Please design the rotor of a small air motor: a shaft with one vane, which swings 90° to and fro up to 180 times a minute. Datum: chamber mid-plane z 0, +z toward the output, vane toward +X.

The chamber is Ø21.5 × 13. A fixed seal rides on a hub of Ø10. Rubber bonded to the vane later needs 1.2 mm between its edges and the chamber walls. Beyond each end wall come an O-ring 7 × 1.2 in a Ø9.1 bore, then a ball bearing of bore 5, from 9 to 12 mm off the mid-plane. The bearings are pressed in the case.

A cam 2 mm thick sits from z 13. It has a 3.7 mm square hole with R1 corners, one flat toward +X, and must never work loose. An M2.5 × 6 bolt over a 0.5 washer holds it down. Air at 0.6 MPa gives 0.35 N·m. Damp air, 0 to 60 °C; 2,000 a year.

A vane fixed to a separate shaft could work loose, so this is one piece of stainless 420. It is turned with a disc, from which hub and vane are milled; then it is hardened and ground, since seals run on it.

The vane is 1.5 mm thick, with 3.5 mm fillets. Where they end, 7.4 mm from the axis, the air bends it with 0.6 × 13 × 3.4² / 2 = 45 N·mm, or 11 MPa.

The hub runs to 0.15 mm from each wall. Seal lands are Ø7. Journals are Ø4.988 and slide into the bearings, so no fitting force passes through the balls.

The nose is 3.715 mm square, 0.015 tight in the cam, and stands on a Ø4.9 shoulder that runs all round. It is 1.8 long, 0.2 short of the cam's face, so the bolt clamps the cam. The first 2 mm of the hole are bored free, which keeps the thread out of the nose.

The model, in CadQuery:

```python
"""Vane shaft. Shaft and vane in one piece. The vane and one flat of the nose look toward +X."""

from math import radians, tan
import cadquery as cq

PITCH = {1.6: 0.35, 2.5: 0.45, 3: 0.5}  # ISO metric coarse
DRILL_POINT = 140
LEAD = 0.3  # lead-in chamfer
COVER_H = 9.5
CHAMBER_D = 21.5
CHAMBER_H = 13
CHAMBER_Z = 6.3  # its rear wall, from the case's rear face; Z_VANE to Z_CAM count from there too
SHAFT_RING_D = 7
COLLAR_LAP = 0.7
GLAND_W = 1.5
BACKUP_T = 0.3
BEARING_BORE = 5
BEARING_W = 3
JOURNAL_PLAY = 0.012  # f5: the journals slide into the inner rings, so that no fitting force goes through the balls
SEAL_DEPTH = COLLAR_LAP + GLAND_W + BACKUP_T
SEAT_DEPTH = SEAL_DEPTH + BEARING_W
NECK_H, BLOCK_H = 9.8, 8.8
BODY_H = NECK_H + BLOCK_H
POCKET_DEPTH = 2.5
CAM_T = 2
CAM_LIFT = 0.2
KEY_AF, KEY_CORNER = 3.7, 1  # broached square; its wide corners spare the nitrided case in the press fit
HUB_D, HUB_GAP = 10, 0.15  # the steel hub runs to this gap from each wall, so that the fixed seal rides on steel almost from wall to wall
LAND_D = SHAFT_RING_D
JOURNAL_D = BEARING_BORE - JOURNAL_PLAY
END_PLAY = 0.1
CAM_SEAT_D, CAM_PRESS = 4.9, 0.015  # the cam is pressed on the square nose, ground to suit it within 0.005, down to a shoulder that runs all round
NOSE_AF = KEY_AF + CAM_PRESS
NOSE_SINK = 0.2
BOLT_D = 2.5
BOLT_TAP = 6
BOLT_FREE_D, BOLT_FREE = 2.6, 2  # counterbore, which keeps the thread out of the nose and gives the bolt length to stretch
VANE_T, VANE_FILLET, VANE_CORNER = 1.5, 3.5, 0.4
VANE_GAP = 1.2  # from its steel edges to the chamber's walls
VANE_TIP, VANE_H = CHAMBER_D / 2 - VANE_GAP, CHAMBER_H - 2 * VANE_GAP
Z_VANE = CHAMBER_Z + CHAMBER_H / 2
Z_HOLDER = COVER_H + BODY_H
Z_POCKET = Z_HOLDER - POCKET_DEPTH
Z_CAM = Z_POCKET + CAM_LIFT
HUB_END = CHAMBER_H / 2 - HUB_GAP
SHOULDER = CHAMBER_H / 2 + SEAL_DEPTH - END_PLAY / 2
JOURNAL_END = CHAMBER_H / 2 + SEAT_DEPTH
FLATS_Z = Z_CAM - Z_VANE
NOSE_END = FLATS_Z + CAM_T - NOSE_SINK


def point_length(diameter):
    return diameter / 2 / tan(radians(DRILL_POINT / 2))


def tap_drill(size, depth):
    """Diameter and full depth of the drilled hole under a blind thread."""
    return size - PITCH[size], depth + 2 * PITCH[size]


def turned(points, z=0):
    """Solid of revolution about the Z axis, from (radius, height above z) points."""
    return cq.Workplane("XZ", origin=(0, 0, z)).polyline(points).close().revolve()


def drilled_hole(z, *steps):
    """A hole down from z: (diameter, depth) steps and the drill's point."""
    last, depth = steps[-1]
    points = [(0, 0)]
    top = 0
    for diameter, to in steps:
        points += [(diameter / 2, top), (diameter / 2, -to)]
        top = -to
    points.append((0, -depth - point_length(last)))
    return turned(points, z)


def shaft_half():
    """From the hub's rim out to the bearing's shoulder."""
    land = LAND_D / 2
    return [(HUB_D / 2, HUB_END), (land, HUB_END), (land, SHOULDER - 2 * LEAD), (land - LEAD, SHOULDER), (JOURNAL_D / 2, SHOULDER)]


def shaft_front():
    seat = CAM_SEAT_D / 2
    return shaft_half() + [(JOURNAL_D / 2, JOURNAL_END), (seat, JOURNAL_END + LEAD), (seat, FLATS_Z)]


def shaft_rear():
    journal = JOURNAL_D / 2
    return [(r, -z) for r, z in shaft_half() + [(journal, JOURNAL_END - LEAD), (journal - LEAD, JOURNAL_END)]]


def vane_edge():
    """From the vane's front edge round its tip to its rear edge."""
    corner = [(VANE_TIP - VANE_CORNER, VANE_H / 2), (VANE_TIP, VANE_H / 2 - VANE_CORNER)]
    return corner + [(r, -z) for r, z in reversed(corner)]


# Vane
vane = (
    cq.Workplane("XY")
    .cylinder(VANE_H, HUB_D / 2)
    .union(cq.Workplane("XY").box(CHAMBER_D / 2, VANE_T, VANE_H, centered=(False, True, True)))
    .edges("|Z")
    .edges("<X")  # both sides of the root
    .fillet(VANE_FILLET)
    .intersect(turned([(0, VANE_H / 2), *vane_edge(), (0, -VANE_H / 2)]))
)

# Hub, seal lands and journals
shaft = turned([(0, -JOURNAL_END), *reversed(shaft_rear()), *shaft_front(), (0, FLATS_Z)])

# Square nose for the cam, and the joint bolt's thread
nose = (
    cq.Workplane("XY", origin=(0, 0, FLATS_Z))
    .rect(NOSE_AF, NOSE_AF)
    .extrude(NOSE_END - FLATS_Z)
    .edges("|Z")
    .chamfer(KEY_CORNER)
    .faces(">Z")
    .edges()
    .chamfer(LEAD)
)
bolt_hole = drilled_hole(NOSE_END, (BOLT_FREE_D, BOLT_FREE), (BOLT_D, BOLT_TAP), tap_drill(BOLT_D, BOLT_TAP))

result = vane.union(shaft).union(nose).cut(bolt_hole)
```
